Please design the housing for a pipette's blow-out spring. Its floor is also the plunger's final stop, and takes the thumb's full 35 N.

It goes into the frame from below. Zero is a shoulder in the frame that faces down.
- Frame: M16 x 1 internal thread up to −2.5, then a 14.8 mm bore to the shoulder. Above that the bore is 13.9 mm, narrowing to 13.6 mm at +14.7.
- Sprung cup: its foot rests at −2.2 and must stop 2.5 mm lower. Its rim is 11.3 mm across.
- Spring: 10.9 mm outside, round the cup, standing on the floor.
- Adjuster: an 11.64 mm spigot with its foot at +10.2, to be centred by this part. A wider ring above it starts at +11.5. Both move 0.25 mm up and down.
- Push rod: 3 mm, through the middle. It is already in place when this part is fitted, and sticks out below.
- The next unit begins at −8.1.

It must bear 121 °C steam. 40,000 a year.

The height of the floor decides the blow-out travel, so the cage screws up hard against the frame's shoulder and doesn't depend on how far a thread is turned. PPS-GF40 is stiff, bears steam and moulds the thread in two slides.

- **Floor:** its upper face is at −2.2 − 2.5 = −4.7. It is 2.2 mm thick, which puts the underside at −6.9, clear of the next unit.
- **Thread:** 2.8 mm long. Its shear area is about π × 14.8 × 2.8 / 2 = 65 mm², so 35 N gives 0.5 MPa.
- **Tube:** it rises to +11.1. That takes in the adjuster's spigot and stays 0.15 mm under its ring at the lowest setting.
- **Bore:** 11.8 mm at the top, for 0.08 mm a side round the spigot, and 11.44 mm at the floor. The taper is draft, and the cup's rim still runs free.
- **Slot:** 2 mm wide and 1 mm deep across the underside. The push rod stands in the middle, so the driver has to be forked.

The part in FreeCAD (millimetres):

```python
"""Stop cage. Its underside is at z = 0, which puts the frame's shoulder, the brief's zero, at z = 6.9."""

import FreeCAD as App
import Part
from FreeCAD import Vector

LEAD = 0.635
STROKE = 20 * LEAD
BLOW_OUT = 2.5
UNIT_D = 16
SHOULDER_Z = 30.3
BORE_R = 6.85
ROOF_Z = 45
NUT_TOP = 54
NUT_FLANGE_T = 1
NUT_L = NUT_TOP - ROOF_Z + NUT_FLANGE_T
SPINDLE_Z = NUT_TOP - NUT_L
COLLAR_H = 2
CUP_FLOOR = 1.2
CUP_Z = SPINDLE_Z - COLLAR_H - STROKE - CUP_FLOOR
CAGE_BORE, CAGE_FLOOR, CAGE_THREAD_L, CAGE_H = 11.8, 2.2, 2.8, 18
CAGE_Z = CUP_Z - BLOW_OUT - CAGE_FLOOR


def half_section(*points):
    """A face in XZ through (radius, height) points, to revolve."""
    corners = [Vector(r, 0, z) for r, z in points]
    return Part.Face(Part.makePolygon(corners + corners[:1]))


shoulder = SHOULDER_Z - CAGE_Z
cage = half_section(
    (1.75, 0),
    (UNIT_D / 2, 0),
    (UNIT_D / 2, CAGE_THREAD_L),
    (7.38, CAGE_THREAD_L),
    (7.32, shoulder),
    (BORE_R + 0.03, shoulder),
    (BORE_R - 0.11, CAGE_H),
    (CAGE_BORE / 2, CAGE_H),
    (5.72, CAGE_FLOOR),
    (1.75, CAGE_FLOOR),
).revolve(Vector(0, 0, 0), Vector(0, 0, 1), 360)
cage = cage.cut(Part.makeBox(2, 12, 1, Vector(-1, -6, 0)))  # slot for a forked driver

result = cage
Part.show(result)
```
